We need the rear bearing carrier of a 57.2 mm square servo motor, 5,000 a year. Datum: stator joint z = 0, rearward positive.

- Stator: 52.6 bore, 1.6 deep, to centre in; the rotor has only 0.3 of air. Four M3 screws arrive at (24.5, 15.3) and its quarter turns, 6.4 long. Two 3.5 pins protrude 4 at ±(24.5, -15.3). Potted coils fill radius 14.5 to 25.15, narrowing to 24.67 at their end, z = 9.3.
- Two sockets pass through, centred at radius 21: 4.4 x 13.2 at 45°, 4.4 x 7 at 135°.
- Bearing 22 x 6, rear face at z = 12.4, fixed both ways; 45 N radial.
- Encoder on z = 15.2: two #2-56 at (±16.25, 0), 18.4 spigot.
- Housing, sealed at z = 13.7: 50.0 bore, M3 at ±(6, -20.3), four #4-40 on a 49 square.
- M3 earth points: inside at radius 21.3, -45°; one outside.
- Keys for the mounting screws work in the corners up to z = 7.

Almost everything in the motor's rear half hangs on this piece, so the accurate faces must share one axis. I die-cast it in A380, with 1° of draft outside and 2.5° in the coil room. The 52.56 register and the 22.02 bearing seat are then turned in one chucking, because the rotor has only 0.3 mm of air.

A 2.8 mm lip behind the bearing and a circlip ahead of it hold the ring both ways, and retaining compound takes up the circlip's play. The rear wall is 5 mm thick, enough thread for the M3 and #2-56 screws. Its turned platform, 49.9 across and 1.5 high, carries the encoder and centres the housing. The sockets' windows have 0.4 mm of play all round.

Corner ears 6.3 mm thick take the #4-40 screws. In front of them the corners are fluted for the keys. The tie screws get 9 mm of thread for their 6.4, so they can't bottom.

The part in FreeCAD (millimetres):

```python
"""Rear bell."""

import math
import FreeCAD as App
import Part
from FreeCAD import Vector

SQUARE, CORNER_R = 57.2, 2.5
FLUTE, FLUTE_R, LOBE_R = 18.8, 4.5, 1.0
DRAFT = 1
CORE_DRAFT = 2.5
FRONT_L = 15.3
REAR_L, REAR_EAR, JOINT_EDGE = 13.7, 6.3, 0.3
TIE = (24.5, 15.3)
M3_CORE = 2.5
UNC4 = 2.845
UNC2 = 2.184
LEAD_IN = 0.3
REGISTER_D, REGISTER_H, REGISTER_PLAY = 52.6, 1.5, 0.04
CAVITY_R, CAST_R = 25.3, 0.9
BOSS_R = 13.6
PLATFORM_D, PLATFORM_H, REAR_WALL, REAR_BOSS_END, REAR_HOLE, REAR_LIP = 49.9, 1.5, 5, 3.8, 18.5, 2.8
TIE_THREAD, TIE_DRILL = 9, 10.6
DOWEL_CLEAR = 3.8
DOWEL_DEPTH = 5
EARTH_BACK, EARTH_UP, EARTH_SPOT, EARTH_SPOT_DEPTH, EARTH_CSK, EARTH_THREAD, EARTH_DRILL = 3.1, 15, 6.4, 0.3, 3.5, 5, 6.6
STACK_L = 12
PLATE_T = 2
SOCKET_R = 21
SOCKET_T = 4.4
PHASE_ANGLE = 45
PHASE_SOCKET_L = 13.2
TRIP_ANGLE = 135
TRIP_SOCKET_L = 7
WINDOW_PLAY = 0.4
BEARING_D = 22
BEARING_W = 6
SEAT_PLAY = 0.02
CLIP_GROOVE_W = 1.1
BORE_GROOVE_D = 23
ENCODER_CIRCLE = 32.5
LUG_R = 21.3
LUG_ANGLE = -45
SCREW_BOSS = (6, -20.3)
COVER_PITCH = 49
STACK_X = FRONT_L + PLATE_T
REAR_X = STACK_X + STACK_L + PLATE_T
JOINT_X = REAR_X + REAR_L
ENCODER_X = JOINT_X + PLATFORM_H
REAR_BEARING_X = ENCODER_X - REAR_LIP - BEARING_W
ORIGIN, X, Y, Z = Vector(0, 0, 0), Vector(1, 0, 0), Vector(0, 1, 0), Vector(0, 0, 1)


def tan(angle):
    return math.tan(math.radians(angle))


def polar(r, angle):
    return (r * math.cos(math.radians(angle)), r * math.sin(math.radians(angle)))


def turned(point, angle):
    c, s = polar(1, angle)
    return (point[0] * c - point[1] * s, point[0] * s + point[1] * c)


def corners(pitch):
    return [turned((pitch / 2, pitch / 2), 90 * k) for k in range(4)]


TIES = [turned(TIE, 90 * k) for k in range(4)]
DOWELS = [turned((TIE[0], -TIE[1]), 180 * k) for k in range(2)]
ENCODER_HOLES = [(ENCODER_CIRCLE / 2, 0), (-ENCODER_CIRCLE / 2, 0)]
LUG_HOLE = polar(LUG_R, LUG_ANGLE)
HOUSING_SCREWS = [turned(SCREW_BOSS, 180 * k) for k in range(2)]
SOCKET_PLACES = ((PHASE_ANGLE, PHASE_SOCKET_L), (TRIP_ANGLE, TRIP_SOCKET_L))


def rounded_wire(points, radii):
    """A closed wire through the points, each corner rounded to its radius (0 keeps it sharp)."""
    arcs = []
    for k, p in enumerate(points):
        r = radii[k]
        if not r:
            arcs.append((p, p, p))
            continue
        a = (points[k - 1] - p).normalize()
        b = (points[(k + 1) % len(points)] - p).normalize()
        half = a.getAngle(b) / 2
        reach = r / math.tan(half)
        middle = p + (a + b).normalize() * (r / math.sin(half) - r)
        arcs.append((p + a * reach, middle, p + b * reach))
    edges = []
    for k, (start, middle, end) in enumerate(arcs):
        edges.append(Part.LineSegment(arcs[k - 1][2], start).toShape())
        if radii[k]:
            edges.append(Part.Arc(start, middle, end).toShape())
    return Part.Wire(edges)


def revolved(points, rounded=(), radius=0.0):
    """A round piece from half of its section, (r, z), revolved about z."""
    radii = [radius if k in rounded else 0 for k in range(len(points))]
    wire = rounded_wire([Vector(r, 0, z) for r, z in points], radii)
    return Part.Face(wire).revolve(ORIGIN, Z, 360)


def outline(points, z=0):
    """A wire at height z through (x, y, corner radius)."""
    return rounded_wire([Vector(p[0], p[1], z) for p in points], [p[2] for p in points])


def square_points(square, corner_r):
    return [(*p, corner_r) for p in corners(square)]


def fluted_points(square, flute, lobe_r, flute_r):
    """The body's square with a flute in each corner, for the key of the mounting screws."""
    quarter = [(square / 2, flute, lobe_r), (flute, flute, flute_r), (flute, square / 2, lobe_r)]
    return [(*turned(p, 90 * k), p[2]) for k in range(4) for p in quarter]


def drilled(d, depth, thread=None, thread_depth=0):
    """What a drill leaves from z = 0 downward, tapped at its mouth if a thread is given."""
    mouth = [(thread / 2, 0), (thread / 2, -thread_depth), (d / 2, -thread_depth)] if thread else [(d / 2, 0)]
    return revolved([(0, 0), *mouth, (d / 2, -depth), (0, -depth - d / 2 * tan(20))])


def rear_bell_body(length):
    """The outside of the rear bell with its draft, from the ears' outer face at z = 0."""
    inset = REAR_EAR * tan(DRAFT)
    ears = Part.makeLoft([
        outline(square_points(SQUARE, CORNER_R)),
        outline(square_points(SQUARE - 2 * inset, CORNER_R - inset), REAR_EAR),
    ], True, True)
    inset = length * tan(DRAFT)
    fluted = Part.makeLoft([
        outline(fluted_points(SQUARE, FLUTE, LOBE_R, FLUTE_R)),
        outline(fluted_points(SQUARE - 2 * inset, FLUTE - inset, LOBE_R - inset, FLUTE_R + inset), length),
    ], True, True)
    return ears.fuse(fluted).removeSplitter()


def cavity(mouth, floor, boss_end, boss_root):
    """The cast room for the end turns, round the bearing boss."""
    wall = CAVITY_R - abs(mouth - floor) * tan(CORE_DRAFT)
    return revolved([(0, mouth), (0, boss_end), (BOSS_R, boss_end), (boss_root, floor), (wall, floor), (CAVITY_R, mouth)], (2, 3, 4), CAST_R)


def rear_cavity():
    floor = REAR_L + PLATFORM_H - REAR_WALL
    return cavity(-REGISTER_H, floor, REAR_BOSS_END, BOSS_R + (floor - REAR_BOSS_END) * tan(CORE_DRAFT))


register, seat, top = (REGISTER_D - REGISTER_PLAY) / 2, (BEARING_D + SEAT_PLAY) / 2, REAR_L + PLATFORM_H
bearing, groove = REAR_BEARING_X - REAR_X, BORE_GROOVE_D / 2
side = Vector(EARTH_SPOT_DEPTH - SQUARE / 2, EARTH_UP, REAR_L - EARTH_BACK)

bell = rear_bell_body(REAR_L).rotated(ORIGIN, X, 180).translated(Vector(0, 0, REAR_L))
bell = bell.makeChamfer(JOINT_EDGE, [e for e in bell.Edges if e.CenterOfMass.z > REAR_L - 0.01])

# stator register, and the encoder's platform, which also centres the housing
bell = bell.fuse(revolved([(0, 0), (0, -REGISTER_H), (register - LEAD_IN, -REGISTER_H), (register, LEAD_IN - REGISTER_H), (register, 0)]))
bell = bell.fuse(revolved([(0, REAR_L), (PLATFORM_D / 2, REAR_L), (PLATFORM_D / 2, top - LEAD_IN), (PLATFORM_D / 2 - LEAD_IN, top), (0, top)]))
bell = bell.removeSplitter()
bell = bell.cut(rear_cavity())

# bearing seat with its circlip groove
bell = bell.cut(revolved([(0, REAR_BOSS_END), (seat + 0.5, REAR_BOSS_END), (seat, REAR_BOSS_END + 0.5), (seat, bearing - CLIP_GROOVE_W), (groove, bearing - CLIP_GROOVE_W),
                          (groove, bearing), (seat, bearing), (seat, top - REAR_LIP), (REAR_HOLE / 2, top - REAR_LIP), (REAR_HOLE / 2, top), (0, top)]))

holes = []
for x, y in TIES:
    holes.append(drilled(M3_CORE, TIE_DRILL, 3, TIE_THREAD).rotated(ORIGIN, X, 180).translated(Vector(x, y, 0)))
for x, y in DOWELS:
    holes.append(drilled(DOWEL_CLEAR, DOWEL_DEPTH).rotated(ORIGIN, X, 180).translated(Vector(x, y, 0)))
for x, y in corners(COVER_PITCH):
    holes.append(Part.makeCylinder(UNC4 / 2, REAR_EAR + PLATFORM_H, Vector(x, y, top), -Z))
for x, y in (LUG_HOLE, *HOUSING_SCREWS):
    holes.append(Part.makeCylinder(1.5, REAR_WALL, Vector(x, y, top), -Z))
for x, y in ENCODER_HOLES:
    holes.append(Part.makeCylinder(UNC2 / 2, REAR_WALL, Vector(x, y, top), -Z))
for hole in holes:
    bell = bell.cut(hole)

# windows for the stator's sockets
for angle, length in SOCKET_PLACES:
    w, h = SOCKET_T / 2 + WINDOW_PLAY, length / 2 + WINDOW_PLAY
    window = Part.Face(outline([(SOCKET_R + w, h, 1.5), (SOCKET_R - w, h, 1.5), (SOCKET_R - w, -h, 1.5), (SOCKET_R + w, -h, 1.5)], top))
    bell = bell.cut(window.extrude(Vector(0, 0, -REAR_WALL)).rotated(ORIGIN, Z, angle))

# outer earth point
bell = bell.cut(Part.makeCylinder(EARTH_SPOT / 2, 1, side, -X))
bell = bell.cut(drilled(M3_CORE, EARTH_DRILL, 3, EARTH_THREAD).rotated(ORIGIN, Y, -90).translated(side))
bell = bell.cut(Part.makeCone(EARTH_CSK / 2, 0, EARTH_CSK / 2, side, X))

result = bell.removeSplitter()
Part.show(result)
```
